A wind tunnel model's thin shell needs a frame just ahead of the wing. At this station the shell is about 770 mm wide inside and runs from 235 mm below the sting axis to 460 mm above; its outline comes from the surface data. Six M5 screws come in square to the skin, four from the belly and two from the cover.

The frame hangs on two backbone plates, whose outer faces are 150 mm either side of the centreline and which span −130 to 182 mm in height. A 40 mm angle on each takes M6 screws 174 mm out, at heights 0 and 50 mm. The frame slides on over the bare plates from the front. Cable looms pass 230 to 275 mm out, up to 172 mm high. Along the model there is 30 mm of room. Expect about 500 N from the shell in any direction. One is needed.

This frame holds a shape more than a load, so it is a ring with the largest opening that still leaves a rim of about 25 to 50 mm. Looms and backbone pass through the middle. Two tongues reach in to the backbone plates, stopping 0.4 mm short of each so that the frame slides along them. Each has two M6 threads for its angle.

The plate is 20 mm 6061-T6. That thickness is needed at the edge, where each shell screw enters: a 12.2 mm seat for a spacer must fit within it, with the M5 thread below.

The outline stays 0.8 mm inside the shell. The spacers, not the cut edge, then set the skin's position, and the frame needs no machining all round. It is laser cut, then drilled and tapped.

CAD program (CadQuery, mm):

```python
"""Wing frame."""

import math
import cadquery as cq

SIDES = (1, -1)
THREAD_PITCH = {3: 0.5, 4: 0.7, 5: 0.8, 6: 1, 8: 1.25, 10: 1.5, 12: 1.75, 16: 2, 20: 2.5, 22: 1.5}
SHELL_Y = 1180
SHELL_Z = 135
SHELL_RISE = 4
SHELL_WALL = 8
SHELL_DRAFT = 3
HULL_START = -600
HULL_STEP = 300
HULL = [  # half width, depth, height, fullness below, fullness above
    (345, 310, 200, 3.6, 2.4), (378, 345, 255, 3.6, 2.4), (396, 370, 290, 3.6, 2.4), (400, 405, 305, 3.5, 2.4),
    (400, 435, 300, 3.3, 2.4), (400, 455, 280, 3.0, 2.4), (392, 460, 250, 2.7, 2.4), (357, 440, 210, 2.3, 2.4),
    (274, 395, 160, 2.0, 2.3), (146, 215, 105, 2.0, 2.1), (10, 10, 40, 2.0, 2.0), (-126, -195, -25, 2.0, 2.0)]
FRAME_T = 20
FRAME_Y = (1690, 2305, 2640)
SHELL_SEAT_D = 12.2
SHELL_PAD_FLOOR = SHELL_WALL + 6.2
SHELL_THREAD_L = 13
BELLY_SCREWS, COVER_TURNS = (12, 38, 142, 168), (35, 145)  # degrees round the section
KEEL_X = 130
KEEL_T = 20
CLEAT_HOLE = 24
CLEAT_Z = 25
CLEAT_PITCH = 50
SHELL = cq.Location((0, SHELL_Y, SHELL_Z), (SHELL_RISE, 0, 0))


def outline(corners):
    """A sketch through corners (u, v) or (u, v, radius)."""
    points = [c[:2] for c in corners]
    sketch = cq.Sketch().polygon([*points, points[0]])
    for u, v, radius in (c for c in corners if len(c) == 3):
        sketch = sketch.reset().vertices(cq.selectors.NearestToPointSelector((u, v, 0))).fillet(radius)
    return sketch.reset()


def both_sides(half):
    """The corners of one half, then their mirror images."""
    return [*half, *((-c[0], *c[1:]) for c in reversed(half))]


def drill(point, along, diameter, depth):
    return cq.Solid.makeCylinder(diameter / 2, depth, point, along)


def tapped(body, point, along, size, depth):
    """A blind thread, with the tap drill's run-out under it."""
    pitch = THREAD_PITCH[size]
    return body.cut(drill(point, along, size, depth)).cut(drill(point, along, size - pitch, depth + 2 * pitch))


def spot(frame, point):
    return cq.Vector(*(frame * cq.Location(point)).toTuple()[0])


def heading(frame, way):
    return spot(frame, way) - spot(frame, cq.Vector(0, 0, 0))


def hull_point(station, turn, up):
    """A point of the skin, turn degrees round the upper (1) or lower (-1) half."""
    row, t = divmod((station - HULL_START) / HULL_STEP, 1)
    weights = ((1 - t) ** 3, 3 * t**3 - 6 * t**2 + 4, -3 * t**3 + 3 * t**2 + 3 * t + 1, t**3)
    width, depth, height, below, above = (
        sum(w * v for w, v in zip(weights, column)) / 6 for column in zip(*HULL[int(row) - 1:int(row) + 3]))
    height, fullness = (height, above) if up > 0 else (depth, below)
    across, rise = math.cos(math.radians(turn)), math.sin(math.radians(turn))
    radius = (abs(across) ** fullness + abs(rise) ** fullness) ** (-1 / fullness)
    z = height * radius * rise
    return cq.Vector((width - z * math.tan(math.radians(SHELL_DRAFT))) * radius * across, station, up * z)


def hull_normal(station, turn, up):
    along = hull_point(station + 1, turn, up) - hull_point(station - 1, turn, up)
    around = hull_point(station, turn + 0.1, up) - hull_point(station, turn - 0.1, up)
    return along.cross(around).normalized() * up


def frame_station(y, turn, up, depth):
    """Where an upright frame at y meets the shell."""
    station = y - SHELL_Y
    for _ in range(3):
        station += y - spot(SHELL, hull_point(station, turn, up) - hull_normal(station, turn, up) * depth).y
    return station


KEEL_OUT = KEEL_X + KEEL_T


def frame_screws(y):
    """Seats and normals of the shell screws that go into the frame at y, in that frame's own coordinates."""
    own = cq.Location((0, -y, 0)) * SHELL
    screws = []
    for up in SIDES:
        for turn in COVER_TURNS if up > 0 else BELLY_SCREWS:
            station = frame_station(y + FRAME_T / 2, turn, up, SHELL_WALL + 6)
            screws.append((spot(own, hull_point(station, turn, up)), heading(own, hull_normal(station, turn, up))))
    return screws


def frame_plate(y, thickness=FRAME_T):
    """A plate that fills the shell at y, with a spacer's seat and a thread for each of the shell's screws."""
    rim, depth = [], SHELL_WALL + 0.8
    for up, turns in ((1, range(3, 180, 6)), (-1, range(177, 0, -6))):
        for turn in turns:
            stations = [frame_station(face, turn, up, depth) for face in (y, y + thickness)]
            points = [spot(SHELL, hull_point(s, turn, up) - hull_normal(s, turn, up) * depth) for s in stations]
            out = heading(SHELL, hull_normal(stations[0], turn, up))
            inner = min(points, key=lambda p: p.x * out.x + p.z * out.z)
            rim.append((inner.x, inner.z))
    plate = cq.Workplane("XZ", origin=(0, thickness, 0)).spline(rim, periodic=True, makeWire=True).extrude(thickness)
    for seat, normal in frame_screws(y):
        inward = normal * -1
        floor = seat + inward * SHELL_PAD_FLOOR
        plate = plate.cut(drill(seat, inward, SHELL_SEAT_D, SHELL_PAD_FLOOR))
        plate = plate.cut(cq.Solid.makeCone(SHELL_SEAT_D / 2, 0, 3.65, floor, inward))  # the drill's point
        plate = tapped(plate, seat, inward, 5, SHELL_PAD_FLOOR + SHELL_THREAD_L)
    return plate


CLEAT_EAR = [(KEEL_OUT + 0.4, -25), (KEEL_OUT + 0.4, 75)]
y = FRAME_Y[1]
window = [(226, -188, 150), (312, -25, 15), *CLEAT_EAR, (333, 75, 15), (346, 275, 120), (228, 410, 150)]

opening = cq.Workplane("XZ", origin=(0, FRAME_T, 0)).placeSketch(outline(both_sides(window))).extrude(FRAME_T)
cleat_holes = (
    cq.Workplane("XZ", origin=(0, FRAME_T, CLEAT_Z))
    .rarray(2 * (KEEL_OUT + CLEAT_HOLE), CLEAT_PITCH, 2, 2)
    .circle(6 / 2)
    .extrude(FRAME_T)
)

result = frame_plate(y).cut(opening).cut(cleat_holes)
```
